This body stands on a table 310 mm below a rotor's axis and carries the spindle that turns the rotor slot by slot; 40 are needed a year, without metal moulds. From that axis and the body's front face, 6006 bearings (55 mm outside) lie 2 to 15 and 127 to 140 mm back with a 138 mm gear between them, a servo (spigot 70 mm, M6 on 90 mm) sits on the rear 90 mm below, and the table's M12 threads are 102 mm to each side, 20 and 120 mm back. The front carries a shield holder (M6 on 74 mm), an air cylinder 66 mm left (M4 on a 22 mm square) and a bracket 64 mm left (M6, 56.5 and 106.5 mm below); rear pillars (M8) 56 mm to each side hold a cylinder that pushes the spindle forward with 3016 N, and hoses pass below the dust-tight gears.

Bearings, servo and tooling must keep their places to one another, so one iron casting holds them all. Foam patterns suit 40 a year, need no metal mould and allow a hollow body.

- Gear room: 146 mm wide inside, 4 mm clear of the gear on each side. It is open at the top, where the gear goes in and a lid closes it. A 12 mm floor shuts it off from the pedestal.
- End walls: 20 mm thick, for bearing seats and blind threads; the sides are 12 mm. Each pillar pulls with 1508 N, 28.5 mm outside the rear seat: 43 N m. Even a strip 60 mm wide, 60 × 20²/6 = 4000 mm³, sees only 11 MPa.
- Bearing seats: 55 mm, bored and honed. A shoulder in front of the rear one takes the spindle's push. The front one is 15 mm deep, so its first 2 mm centre the shield holder.
- Pedestal: windows of 110 × 105 mm let the hoses through. Ribs brace the feet, and two 8 mm dowels keep the alignment.

The model, in build123d:

```python
"""Index housing. z runs to the rear along the rotor's axis, from the front face; y is up, and x points left as seen from the front."""

import math
from build123d import *

AXIS_H = 310
FOOT_HALF = 116
FOOT_T = 20
CAST_WALL = 12
PAD = 3
SCREW_PAD_D = 22
RIB_H = 95
INDEX_AT, INDEX_L, INDEX_HALF, INDEX_WALL = 250, 140, 85, 20
INDEX_SCREWS = [(x, z) for x in (-102, 102) for z in (20, 120)]
INDEX_DOWELS, INDEX_RIBS, INDEX_BORE = [(-102, 58), (102, 82)], (40, 100), 48
INDEX_LID_HOLES, INDEX_WINDOW = (158, 120), (110, 105, 15, (0, -218))
INDEX_BEARINGS_AT = (252, 377)
MODULE = 1.5
WHEEL_TEETH = 90
PINION_TEETH = 30
GEAR_CENTRES = MODULE * (WHEEL_TEETH + PINION_TEETH) / 2
PILLAR_X = 56
HOLDER_CIRCLE = 74
SHIELD_ROD_X = 66
SWING_AT = (70, -81.5, 212)
SWING_BRACKET_T = 12
SWING_SCREWS = (-25, 25)
PITCHES = {3: 0.5, 4: 0.7, 5: 0.8, 6: 1, 8: 1.25, 10: 1.5, 12: 1.75, 20: 2.5}
BEARINGS = {"625": (5, 16, 5), "6001": (12, 28, 8), "6005": (25, 47, 12), "7005": (25, 47, 12), "6006": (30, 55, 13), "6008": (40, 68, 15)}
SERVOS = {130: (145, 9, 110, 6, 12, 22, 55, 8, 192, 90), 80: (90, 6.6, 70, 3, 8, 19, 35, 6, 112, 76)}  # circle, hole, spigot and its height, flange, shaft and its length, key, body, encoder
COMPACTS = {20: (35.5, 37, 22, 5, 10, 6, 6, 5, 6), 50: (65.5, 45, 46.5, 8, 16, 8, 10, 9.73, 8.2), 80: (95.5, 54, 72, 10, 20, 10, 12, 9.73, 8.2)}  # ISO 21287: body, length less stroke, square, thread, rod, its stand-out and thread, port and its place
ADD, CUT = Mode.ADD, Mode.SUBTRACT
X, Y, Z = Vector(1, 0, 0), Vector(0, 1, 0), Vector(0, 0, 1)
ORIGIN = [(0, 0, 0)]


def grid(across, up, z=0, at=(0, 0)):
    """The four corners of a rectangle."""
    return [(at[0] + x * across / 2, at[1] + y * up / 2, z) for x in (-1, 1) for y in (-1, 1)]


def circle_of(d, z=0, count=4, start=45, at=(0, 0)):
    turns = [math.radians(start + 360 * k / count) for k in range(count)]
    return [(at[0] + d / 2 * math.cos(a), at[1] + d / 2 * math.sin(a), z) for a in turns]


def aim(at, way, across=None):
    """A place whose z points along way."""
    return Plane(origin=at, z_dir=way, x_dir=across or (Y if abs(Vector(way).X) > 0.9 else X - Vector(way) * Vector(way).X)).location


def boss(d, length, places=ORIGIN, way=Z, mode=ADD):
    with Locations(*[aim(p, way) for p in places]):
        Cylinder(d / 2, length, align=(Align.CENTER, Align.CENTER, Align.MIN), mode=mode)


def drill(d, depth, places=ORIGIN, way=Z):
    boss(d, depth, places, way, CUT)


def tap(d, depth, places=ORIGIN, way=Z):
    """A blind thread; its core hole goes two pitches further."""
    drill(d, depth, places, way)
    drill(round(d - PITCHES[d], 1), depth + 2 * PITCHES[d], places, way)


def outline(corners):
    """A sketch through corners (u, v) or (u, v, radius)."""
    points = [c[:2] for c in corners]
    turn = sum(a[0] * b[1] - b[0] * a[1] for a, b in zip(points, points[1:] + points[:1]))
    with BuildSketch(mode=Mode.PRIVATE) as shape:
        Polygon(*(points if turn > 0 else points[::-1]), align=None)
        for u, v, radius in (c for c in corners if len(c) > 2):
            fillet(shape.vertices().sort_by_distance((u, v, 0))[0], radius)
    return shape.sketch


def symmetric(half):
    return outline(half + [(-c[0], *c[1:]) for c in reversed(half)])


def rectangle(w, h, r=0, at=(0, 0)):
    return outline([(at[0] + x * w / 2, at[1] + y * h / 2, r)[:3 if r else 2] for x, y in ((-1, -1), (1, -1), (1, 1), (-1, 1))])


def prism(sketch, start, end, plane=Plane.XY, mode=ADD):
    extrude(plane.offset(start) * sketch, amount=end - start, dir=plane.z_dir, mode=mode)


def housing_foot(screws, dowels):
    drill(13.5, FOOT_T, [(x, -AXIS_H, z) for x, z in screws], Y)
    drill(8, FOOT_T, [(x, -AXIS_H, z) for x, z in dowels], Y)


def foot_corners(wall, stock):
    return [(FOOT_HALF, -AXIS_H - stock), (FOOT_HALF, FOOT_T - PAD - AXIS_H), (wall, FOOT_T - PAD - AXIS_H, 4)]


def foot_pads_and_ribs(screws, dowels, ribs, wall, stock):
    boss(SCREW_PAD_D, FOOT_T + stock, [(x, -AXIS_H, z) for x, z in screws], Y)
    boss(16, FOOT_T, [(x, -AXIS_H, z) for x, z in dowels], Y)
    for z in ribs:
        prism(symmetric([(FOOT_HALF, -AXIS_H), (FOOT_HALF, FOOT_T + 4 - AXIS_H, 8), (wall, RIB_H - AXIS_H)]), z - 5, z + 5)


def index_casting(stock=0):
    """With stock on the faces and in the bores that are machined."""
    inside = rectangle(2 * (INDEX_HALF - CAST_WALL), INDEX_L - 2 * INDEX_WALL, 4, (0, INDEX_L / 2))
    with BuildPart() as casting:
        prism(symmetric([*foot_corners(INDEX_HALF, stock), (INDEX_HALF, INDEX_HALF + stock)]), -stock, INDEX_L + stock)
        foot_pads_and_ribs(INDEX_SCREWS, INDEX_DOWELS, INDEX_RIBS, INDEX_HALF, stock)
        prism(inside, -INDEX_HALF - stock, 132, Plane.XZ, CUT)  # gear room
        prism(inside, 132 + CAST_WALL, AXIS_H + stock, Plane.XZ, CUT)
        prism(rectangle(*INDEX_WINDOW), -stock, INDEX_L + stock, mode=CUT)  # windows
        drill(INDEX_BORE - 2 * stock, INDEX_L + 2 * stock, [(0, 0, -stock)])
        drill(SERVOS[80][2] - 2 * stock, INDEX_WALL + stock, [(0, -GEAR_CENTRES, INDEX_L - INDEX_WALL)])  # servo 80 input
    return casting.part


circle, seat = SERVOS[80][0], BEARINGS["6006"][1]
with BuildPart() as housing:
    add(index_casting())
    drill(seat, INDEX_BEARINGS_AT[0] + 13 - INDEX_AT)
    drill(seat, INDEX_L, [(0, 0, INDEX_BEARINGS_AT[1] - INDEX_AT)])
    tap(6, 15, circle_of(circle, INDEX_L, at=(0, -GEAR_CENTRES)), -Z)
    tap(8, 14, [(s * PILLAR_X, 0, INDEX_L) for s in (-1, 1)], -Z)
    tap(6, 14, circle_of(HOLDER_CIRCLE) + [(SWING_AT[0] - SWING_BRACKET_T / 2, SWING_AT[1] + y, 0) for y in SWING_SCREWS])
    tap(4, 11, grid(COMPACTS[20][2], COMPACTS[20][2], at=(SHIELD_ROD_X, 0)))
    tap(5, 12, [(x, INDEX_HALF, z) for x, z, _ in grid(*INDEX_LID_HOLES, at=(0, INDEX_L / 2))], -Y)
    housing_foot(INDEX_SCREWS, INDEX_DOWELS)

result = housing.part
```
